This member closes the front of a drone's battery bay, between two decks 57 mm apart and two side rails 246 mm apart. It also carries the socket that the battery plugs into. The datum is the centre of its rear face.

- M5 deck screws from above and below, 11 mm ahead of the face, at the middle and 95 mm to each side. They reach 7 mm in from the decks.
- The socket's body, 76 wide, 42 high and 18 mm deep, sits ahead of the face. Through it come two insulating collars of 15.6 mm, 11 mm above and below centre, and a signal plug of 11.6 mm, 18 mm to the aircraft's right. Two M4 screws from the rear, 30 mm either side, hold it.
- The battery's two stops, 30 × 40 mm, land on the rear face 85 mm either side. Allow a push of 200 N.
- The tank begins 30 mm ahead of the face.
- Spray and rinsing water reach it. 600 a year.

The battery needs a flat face to stop against, and the socket wants shelter behind it. A channel with its web to the rear gives both, in one length of extruded 6061-T6, sawn to 246 mm, then drilled and tapped in a jig.

The section is 22 mm deep, which leaves 8 mm to the tank. A 2.5 mm web leaves 19.5 mm of depth for the 18 mm socket, and flanges of 5.5 mm leave 46 mm of height for its 42. The middle deck screws' tips stand 1.5 mm out of the flanges, 0.5 mm short of the socket, so longer screws mustn't go in there. The flanges are that thick to give the M5 deck screws almost seven turns of thread.

The power holes are 16 mm, so the collars pass with 0.2 mm all round and the live pins never face bare metal. A 6 mm land remains between them. The signal plug has a 12 mm hole. Each battery stop lands with its middle 10 mm from a pair of deck screws, so a hard push goes almost straight into the decks.

The part in CadQuery (millimetres):

```python
"""Rear cross member. The origin is the centre of its rear face; x points to the rear, y up and z to the aircraft's left."""

import cadquery as cq

FRAME_H = 57
CHANNEL_W, CHANNEL_WEB, CHANNEL_FLANGE = 22, 2.5, 5.5
BAY_X = 123  # half the opening for tank and battery
CROSS_SCREW_X = (-95, 0, 95)
SOCKET_PIN = (12, 14, 20)
SOCKET_PIN_Z = 11
SOCKET_SCREW_X = 30
SIGNAL_PLUG_X, SIGNAL_PLUG_D = -18, 12  # pre-charge and CAN contacts
CLEAR = {3: 3.4, 4: 4.5, 5: 5.5, 6: 6.6, 10: 11}
SIDES = (1, -1)


def channel(length):
    """The web's outer face on x = 0, open toward -x."""
    pocket = (
        cq.Workplane("XY")
        .box(CHANNEL_W, FRAME_H - 2 * CHANNEL_FLANGE, length)
        .edges("|Z and >X")
        .fillet(2)
        .translate((-CHANNEL_WEB - CHANNEL_W / 2, 0, 0))
    )
    return cq.Workplane("XY").box(CHANNEL_W, FRAME_H, length).translate((-CHANNEL_W / 2, 0, 0)).cut(pocket)


flange_plane = cq.Workplane("XZ", origin=(-CHANNEL_W / 2, -FRAME_H / 2, 0))
web_plane = cq.Workplane("YZ")

result = (
    channel(2 * BAY_X)
    .copyWorkplane(flange_plane)
    .pushPoints([(0, z) for z in CROSS_SCREW_X])
    .hole(5)
    .copyWorkplane(web_plane)
    .pushPoints([(side * SOCKET_PIN_Z, 0) for side in SIDES])
    .hole(SOCKET_PIN[0] + 4, CHANNEL_WEB + 1)
    .copyWorkplane(web_plane)
    .pushPoints([(0, SIGNAL_PLUG_X)])
    .hole(SIGNAL_PLUG_D, CHANNEL_WEB + 1)
    .copyWorkplane(web_plane)
    .pushPoints([(0, side * SOCKET_SCREW_X) for side in SIDES])
    .hole(CLEAR[4], CHANNEL_WEB + 1)
)
```
